Two bars carry the seat of a model vehicle between its side walls. The walls' inner faces are 108 mm apart. An M3 screw comes through each wall on the bar's centre line and reaches 6 mm inside. The seat bolts down with M3 screws that pass upward through the bar, 34 mm to each side of the middle. When somebody lifts the vehicle by its headrest, each of these two mounts pulls with about 60 N. The workshop needs 200 a year.

With two mounts and two end screws on straight lines, a plain length of 6 mm square 6061-T6 bar does the job. It is sawn to 108 mm, then drilled and tapped in a jig.

The cross holes are 3.3 mm, clearance for M3, at 34 mm either side of the middle. Each end is tapped M3, 10 mm deep, which leaves 4 mm beyond the screw's tip.

The weak section is at a cross hole, where 6 - 3.3 = 2.7 mm of width is left. A 60 N pull 20 mm from the wall gives 1200 N mm. The section modulus is 2.7 x 6² / 6 = 16.2 mm³, so the stress is 74 MPa, about a quarter of what the alloy yields at.

The bar is the same end for end and upside down, so the fitter only has to keep its cross holes upright.

The part in CadQuery (millimetres):

```python
"""Seat bar."""

import cadquery as cq

CLEAR = {1.6: 1.8, 2: 2.2, 2.5: 2.8, 3: 3.3, 4: 4.1}  # screw holes
FRAME_X = 55
MESH_T = 1
TUB_X = FRAME_X - MESH_T
BAR = 6
BAR_TAP = 10
SEAT_HOLE_X = 34


def square_bar(half, hole_x, hole):
    return (
        cq.Workplane("XY")
        .box(2 * half, BAR, BAR)
        .faces(">Z")
        .workplane(centerOption="CenterOfBoundBox")
        .pushPoints([(-hole_x, 0), (hole_x, 0)])
        .hole(hole)
        .faces(">X")
        .workplane(centerOption="CenterOfBoundBox")
        .hole(2 * 1.5, BAR_TAP)
        .faces("<X")
        .workplane(centerOption="CenterOfBoundBox")
        .hole(2 * 1.5, BAR_TAP)
    )


result = square_bar(TUB_X, SEAT_HOLE_X, CLEAR[3])
```
